This shaft carries a handwheel outside a dividing table and drives the worm wheel inside. Lengths count outwards along the shaft, from the point nearest the wheel's axis.

- Wheel: bronze, 36 teeth, module 1, 20 degrees, throated for a 12 mm pitch diameter, axis 24.06 mm away. One shaft turn moves one tooth, and the wheel must not drive back.
- Sleeve: 10 mm bore from 17 to 64 mm; its ends take the thrust.
- Housing: 20 mm bore, 2 mm off the shaft's axis, ending at -12 mm. The shaft goes in through it.
- Outside: 1 mm washer, then a dial to 84 mm, both with 10 mm bores.
- Handwheel: 10 mm bore, 84 to 101 mm, M5 set screw at 89.2 mm, then a washer and M8 lock nut.
- Thrust 415 N either way; torque 0.6 N m.
- Hand oiled. 1,500 a year.

One tooth a turn needs a single-start, right-hand thread. On a 12 mm pitch diameter its lead angle is 4.8 degrees, low enough for oiled friction to hold the wheel. The worm is 14 mm across, so it passes the off-centre housing bore with 1 mm to spare.

The worm overhangs the sleeve. Thrust and tooth pressure bend the shaft with about 5.5 N m at the 8.8 mm undercut, which gives about 90 MPa with the thrust added.

42CrMo4 is turned and the thread chased. Nitriding then hardens the flanks without a quench, so the long shaft stays straight, and the 9.96 mm journal is ground.

A 14 mm collar bears on the sleeve's inner end with 0.05 mm of end play. The journal stops at 100 mm, 1 mm short of the handwheel's seat, so the nut bears on the wheel and not on the shoulder, and can set this play. A flat 0.8 mm deep takes the set screw.

The model, in CadQuery:

```python
"""Worm shaft. Single start, right hand."""

import math
import cadquery as cq

PLAY = 0.04
END_PLAY = 0.05
EDGE = 0.5  # broken edges
PITCH = {4: 0.7, 5: 0.8, 6: 1, 8: 1.25, 14: 1}  # ISO metric threads; M14 is fine
RELIEF_W = 2  # thread reliefs
MODULE = 1
TEETH = 36
PRESSURE = 20
WORM_PD = 12
HELIX = math.degrees(math.asin(MODULE / WORM_PD))
LEAD = math.pi * MODULE / math.cos(math.radians(HELIX))
WORM_D, WORM_ROOT, WORM_GAP, WORM_L = WORM_PD + 2 * MODULE, WORM_PD - 2.5 * MODULE, 0.75, 18
WORM_ANGLE = 25
SHAFT_D, COLLAR_AT, SHAFT_SHOULDER, SHAFT_END = 10, 14, 100, 113
FLAT_L, FLAT_DEPTH, UNDERCUT_D = 8, 0.8, 8.8
SLEEVE_AT = 17
DIAL_AT = 64.5
DIAL_L = 19.5
HAND_AT = DIAL_AT + DIAL_L
HUB_SCREW = 5.2
TABLE_TURN = -81
CRANK_TURN = 246


def relief(d):
    return round(d - 1.4 * PITCH[d], 1)


WORM_PHASE = LEAD * (((WORM_ANGLE + 90 - TABLE_TURN) * TEETH / 360 - (270 - CRANK_TURN) / 360) % 1)
FLAT_AT, THRUST_AT = HAND_AT + HUB_SCREW, SLEEVE_AT - END_PLAY

start = WORM_PHASE - 5 * LEAD
depth = (WORM_D - WORM_ROOT) / 2 + 0.2
inner = WORM_GAP / 2
outer = inner + depth * math.tan(math.radians(PRESSURE))
helix = cq.Wire.makeHelix(LEAD, LEAD, WORM_PD / 2, center=cq.Vector(0, 0, start))
gap = (
    cq.Workplane("XZ")
    .polyline([
        (WORM_ROOT / 2, start - inner),
        (WORM_ROOT / 2 + depth, start - outer),
        (WORM_ROOT / 2 + depth, start + outer),
        (WORM_ROOT / 2, start + inner),
    ])
    .close()
    .sweep(cq.Workplane(obj=helix), isFrenet=True)
)

worm = (
    cq.Workplane("XY", origin=(0, 0, -WORM_L / 2))
    .circle(WORM_D / 2)
    .extrude(WORM_L)
    .faces("|Z")
    .edges()
    .chamfer(MODULE)
)
for k in range(9):
    worm = worm.cut(gap.translate((0, 0, k * LEAD)))

shaft = (
    cq.Workplane("XY", origin=(0, 0, WORM_L / 2))
    .circle((WORM_ROOT - 0.3) / 2)
    .extrude(COLLAR_AT - WORM_L / 2)
    .faces(">Z").workplane()
    .circle(WORM_D / 2)
    .extrude(THRUST_AT - COLLAR_AT)
    .faces(">Z").workplane()
    .circle(UNDERCUT_D / 2)
    .extrude(RELIEF_W)
    .faces(">Z").workplane()
    .circle((SHAFT_D - PLAY) / 2)
    .extrude(SHAFT_SHOULDER - THRUST_AT - RELIEF_W)
)
shaft = (
    shaft.edges("%CIRCLE")
    .filter(lambda e: abs(2 * e.radius() - UNDERCUT_D) < 1e-3)
    .fillet(EDGE)
)
shaft = shaft.faces(">Z").edges().chamfer(EDGE)

journal = (
    cq.Workplane("XY", origin=(0, 0, SHAFT_SHOULDER))
    .circle(relief(8) / 2)
    .extrude(RELIEF_W)
    .faces(">Z").workplane()
    .circle(8 / 2)
    .extrude(SHAFT_END - SHAFT_SHOULDER - RELIEF_W)
    .faces(">Z").edges()
    .chamfer(1)
)

flat = cq.Workplane("XY", origin=(SHAFT_D / 2 - FLAT_DEPTH, 0, FLAT_AT)).box(
    SHAFT_D, SHAFT_D, FLAT_L, centered=(False, True, True)
)

result = worm.union(shaft).union(journal).cut(flat)
```
